A camera hood covers a fish conveyor, and this piece is its roof. It joins two flat stainless side sheets, each 2 mm thick, whose outsides are 269 mm apart. Take the plane of their upper edges and the hood's lower end as datums. The roof runs 290 mm from that end, rising at 30°, and a 2 mm end plate closes its last 2 mm. A camera looks square to the seam plane, on the middle line and 119.5 mm from the lower end. It needs a clear view 24 mm wide, and its front must be about 140 mm above the seam. A 25 mm square post stands on the middle line at 85 mm and, with the camera, weighs about 1 kg. It is hosed down daily. Build rate: 20 a year.

With 269 mm to span and about 140 mm to rise, a half circle fits almost exactly. I roll the roof from one laser-cut sheet of 2 mm stainless 304 to an outside radius of 134.5 mm. Below the half circle a straight strip of 5.5 mm on each side brings the height to 140 mm. It ends square on the seam plane, so it meets each side sheet edge to edge for a plain weld.

A folded roof with corners would need more bends and hold water in them. The round one drains to both sides, and its curve stiffens the thin sheet.

The length is 290 mm, with room for the end plate inside the last 2 mm. The only opening is a 26 mm hole at 119.5 mm, cut for the camera and 1 mm larger all round than the view it needs. The post stands on unbroken sheet, since the hole begins 9 mm past it.

The model, in build123d:

```python
"""Hood. The rolled crown; it ends on z = 0, in a seam with each flat side."""

import math
from build123d import *

CUT = Mode.SUBTRACT
LOW = (Align.CENTER, Align.CENTER, Align.MIN)
FAR = 400  # a cut that runs out of the piece


def rod(d, z0, z1, place=Location(), mode=Mode.ADD):
    """A cylinder from z0 to z1 along the z of one place, or of several."""
    with Locations(*(place if isinstance(place, list) else [place])), Locations((0, 0, min(z0, z1))):
        Cylinder(d / 2, abs(z1 - z0), align=LOW, mode=mode)


def outline(points):
    """A face through points (x, y); (x, y, r) rounds that corner."""
    face = Face(Wire.make_polygon([p[:2] for p in points]))
    for x, y, r in (p for p in points if len(p) > 2):
        face = face.fillet_2d(r, [face.vertices().sort_by_distance((x, y, 0))[0]])
    return face


def prism(face, z0, z1, plane=Plane.XY, mode=Mode.ADD):
    """A face, or an outline's points, drawn on a plane and extruded from z0 to z1."""
    face = outline(face) if isinstance(face, list) else face
    extrude(plane.offset(z0) * face, amount=z1 - z0, dir=plane.z_dir, mode=mode)


def round_two(r0, r1, distance):
    """The face that a belt spans round two wheels, the second at distance along x."""
    s = (r0 - r1) / distance
    c = math.sqrt(1 - s * s)
    a, b, d, e = (r0 * s, r0 * c), (r0 * s, -r0 * c), (distance + r1 * s, -r1 * c), (distance + r1 * s, r1 * c)
    return Face(Wire([Edge.make_three_point_arc(a, (-r0, 0), b), Edge.make_line(b, d), Edge.make_three_point_arc(d, (distance + r1, 0), e), Edge.make_line(e, a)]))


DOOR_TUBE = 25
BED_W = 269
SHEET = 2
HOOD_L = 290
HOOD_RISE = 140
CAMERA_POST = (85, 210)


def arch(r):
    """Section of a sheet rolled half round, open toward +x."""
    return (round_two(r, r, FAR) - round_two(r - SHEET, r - SHEET, FAR)) & Pos(FAR / 2 - r - 1, 0) * Face.make_rect(FAR, FAR)


CAMERA_X = CAMERA_POST[0] + DOOR_TUBE / 2 + 22

r = BED_W / 2
with BuildPart() as hood:
    prism(Pos(r, HOOD_RISE - r) * Rot(0, 0, -90) * arch(r), 0, HOOD_L, Plane.YZ)
    split(bisect_by=Plane.XY, keep=Keep.TOP)
    rod(26, HOOD_RISE - 9, FAR, Pos(CAMERA_X, BED_W / 2), CUT)  # the camera looks through here

result = hood.part
```
